The guard over the side of a hose reel is a 3 mm steel sheet with a round edge of radius 617 mm. It flutters and has a sharp edge at hand height. Give it a border. Each reel has two guards, so eight a year.

Datum: the reel's axis and the sheet's inner face, with angles from the horizontal.

The reel stand's legs, 80 mm wide, cross the edge 36 degrees either side of straight down. On each leg a flange 150 mm wide sits 555 to 595 mm from the axis, and a lug for the sheet's screws, 645 to 695 mm from it, reaches 130 mm out from the leg's centre line toward the border. The border has to stop short of them and leave the bottom open. Behind one of the two sheets, a gear of 564 mm radius turns with its face 67 mm away. The border is never taken off. People lean on it, and small stones fall on it.

A round tube gives a smooth edge for hands and stiffens the sheet in both directions, which a folded lip on a curved edge would not do cheaply at eight a year. The sheet's own edge lies on the tube's crown, 2 mm outside its centre line, and left square it would be a bare step of 3 mm that a hand can reach. So once the tube is welded on, and before the guard is painted, the outer corner of that edge is ground to a radius of 2 mm and the welds are dressed smooth. Only 1 mm of the edge then stands upright, under the rounding.

The tube is S355, 44.5 mm in diameter with a 3 mm wall, the same thickness as the sheet it is welded to. 44 mm is not a standard size; 44.5 mm is, and takes only half a millimetre more of the room behind the sheet. It is rolled to a centre radius of 615 mm, fourteen times its diameter, a gentle bend for such a tube.

It runs through 264 degrees, from -42 to 222, as one piece of 2.83 m. Each end stops 12 degrees before a leg's centre line, which leaves 83 mm to the leg's side, 48 mm to its flange and about 22 mm to its lug for fitting and painting.

The tube lies behind the sheet, against its inner face. It takes 44.5 of the 67 mm there, so it stays 22.5 mm clear of the gear's plane, and its inner edge at radius 593 lies outside the gear as well.

CAD program (FreeCAD, mm):

```python
"""The border's tube, about the reel's axis. z = 0 is the tube's middle, 22.25 mm behind the sheet's inner face.
It is drawn from 0 to 264 degrees, and is turned back by 42 degrees to its place.
Once it is welded on, the outer corner of the sheet's edge is ground to a radius of 2 mm."""

import FreeCAD as App
import Part
from FreeCAD import Vector

HOOP_D = 44.5
HOOP_WALL = 3
COVER_RIM_R, COVER_RIM_ARC = 615, (-42, 222)

radius = COVER_RIM_R
degrees = COVER_RIM_ARC[1] - COVER_RIM_ARC[0]


def hoop(diameter):
    circle = Part.makeCircle(diameter / 2, Vector(radius, 0, 0), Vector(0, 1, 0))
    disc = Part.Face(Part.Wire([circle]))
    return disc.revolve(Vector(0, 0, 0), Vector(0, 0, 1), degrees)


tube = hoop(HOOP_D).cut(hoop(HOOP_D - 2 * HOOP_WALL))

result = tube
Part.show(result)
```
